Job: the rim under a floor scrubber's brush deck, which carries the splash skirt.

The deck is a 530 mm disc of 4 mm S235 with its underside 90 mm above the floor. The skirt is rubber, 3 mm thick and 530 mm inside, and hangs from 72 down to 12 mm above the floor. A steel band clamps it from outside with eight M4 screws at a height of 58 mm, at 5° and every 50° after that; the skirt's ends meet at 0°. Nobody can reach a nut from inside.

Within the rim turns a 508 mm pad, 20 mm thick, which tilts by 2° each way. The load is the skirt's drag and the odd knock. Everything is wet with detergent. Yearly need: 100.

A strip of S235, 48 mm high and 4 mm thick, is cut on the laser with its eight holes, rolled to 530 mm outside and closed by a weld. Rolling wastes far less than turning a ring this size, and S235 welds straight to the deck.

The outside diameter matches the skirt, so the rubber lies flat against steel. Since no nut can be held inside, the holes are tapped M4; 4 mm of wall gives 5.7 turns of thread. The butt joint lies at 0°, where the skirt also ends, and the nearest screw is 23 mm away.

The ring reaches from the deck down to 42 mm above the floor. That backs the clamped strip for 16 mm below the screw line. A pad tilted by 2° rises 9 mm at its rim, to 29 mm, so it stays under the ring. Powder coat after welding keeps the detergent off.

The model, in build123d:

```python
"""Deck ring."""

import math
from build123d import *

DECK_R = 265
DECK_Z = 90
RING_Z = 42
RING_T = 4
SKIRT_SCREW_Z = 58
SKIRT_SCREWS = (5, 55, 105, 155, 205, 255, 305, 355)


def slab(face, plane, start, end):
    """The face drawn on a plane, from start to end along its normal."""
    return Solid.extrude(plane.offset(start).location * face, plane.z_dir * (end - start))


def rod(at, along, d, start, end):
    way = Vector(along).normalized()
    return Solid.make_cylinder(d / 2, end - start, Plane(Vector(at) + way * start, z_dir=way))


def cut(*tools):
    add(list(tools), mode=Mode.SUBTRACT)


def arc_strip(radius, t, start, end, x=0, y=0):
    """A strip t thick outside that radius, between two angles."""
    spot = lambda r, a: Vector(x + r * math.cos(math.radians(a)), y + r * math.sin(math.radians(a)))
    arcs = [Edge.make_three_point_arc(spot(r, start), spot(r, (start + end) / 2), spot(r, end)) for r in (radius, radius + t)]
    face = Face(Wire([*arcs, *(Edge.make_line(spot(radius, a), spot(radius + t, a)) for a in (start, end))]))
    return face if face.normal_at().Z > 0 else -face


def skirt_holes(d):
    cut(*[rod((0, 0, SKIRT_SCREW_Z), (math.cos(math.radians(a)), math.sin(math.radians(a)), 0), d, DECK_R - 10, DECK_R + 10) for a in SKIRT_SCREWS])


with BuildPart() as part:
    add(slab(arc_strip(DECK_R - RING_T, RING_T, 0.1, 359.9), Plane.XY, RING_Z, DECK_Z))
    skirt_holes(4)

result = part.part
```
